Two thermoelectric modules, together 40 mm wide, 80.2 mm high and 3.8 mm thick, sit in a 124 mm square window of a bulkhead, and this layer seals the rest of the window against damp air at their level. From the window's middle, four 4 mm screws pass at 26 mm to each side and 20 mm up and down; module wires leave to the right within 2.5 mm of mid-height and turn back at 59.5 mm, others leave to the left 4 mm above and below it and turn forward at 29 mm, and a fan's lead passes 59.5 mm left and 40 mm up. A heat sink lies behind it and a second insulating layer ahead, and 40 are needed a year.

Damp air that reaches the modules' edges condenses there, so the layer must touch everything round it. It is closed-cell foam, 4 mm thick against modules of 3.8 mm, so that it is pressed on to its neighbours when the stack is clamped. At 125 mm square it is a push fit in the 124 mm window.

The middle opening is the modules' own size. Each of the four screws has a round hole of 3 mm, with 4.5 mm of foam between it and the modules. To the right a 7 mm channel leads the module wires to the edge. To the left the opening is widened by 11 mm over 21 mm of height, so the wires there can turn forward without a sharp bend. A notch 4 mm high in the left edge passes the fan's lead.

The notches for the leads are potted with silicone afterwards. The screws need none: their holes are 1 mm smaller than the screws, and narrower even than the 3.1 mm root of an M4 thread, so the foam closes on them all round. Slots 4.5 mm high, open on to the modules' edges, would leave 0.25 mm above and below each screw, where damp air could creep in along the shank. The second layer's designer is asked for the same 3 mm holes, because a slot there would still bring that air to the seam between modules and foam. All cuts go straight through, so a laser cuts the layer from sheet without a die.

The model, in CadQuery:

```python
"""Module foam, drawn lying flat: x runs to the right, y up and z forward (the code's UP), from the window's middle on the heat sink's face."""

import cadquery as cq

COOLER_WINDOW = 124
TEC = 40
SINK_PITCH = 5.2
SINK_SCREW_X = 5 * SINK_PITCH
COOLER_FOAM = COOLER_WINDOW + 1
MODULE_FOAM_T = 4
COOLER_LEAD_X, FAN_LEAD_Z = 59.5, 40  # how far to the side the leads pass, and how high the fan's

SCREW_HOLE_D = 3  # under the root of an M4 thread, so that the foam closes on the screw
t = MODULE_FOAM_T

edge = COOLER_FOAM / 2
layer = (
    cq.Workplane("XY")
    .box(COOLER_FOAM, COOLER_FOAM, t, centered=(True, True, False))
    .edges("|Z")
    .fillet(1)
    .faces(">Z")
    .workplane(origin=(0, 0, t))
    .moveTo(0, 0)
    .rect(TEC, 2 * (TEC + 0.1))
    .cutThruAll()
    .moveTo(-(TEC / 2 + 11) / 2, 0)
    .rect(TEC / 2 + 11, 2 * 10.5)
    .cutThruAll()
    .rarray(2 * SINK_SCREW_X, TEC, 2, 2)  # holes for the four screws
    .hole(SCREW_HOLE_D)
    .moveTo((2 - COOLER_LEAD_X - edge) / 2, FAN_LEAD_Z)
    .rect(edge + 2 - COOLER_LEAD_X, 4)
    .cutThruAll()
    .moveTo(edge / 2, 0)
    .rect(edge, 2 * 3.5)
    .cutThruAll()
)

result = layer
```
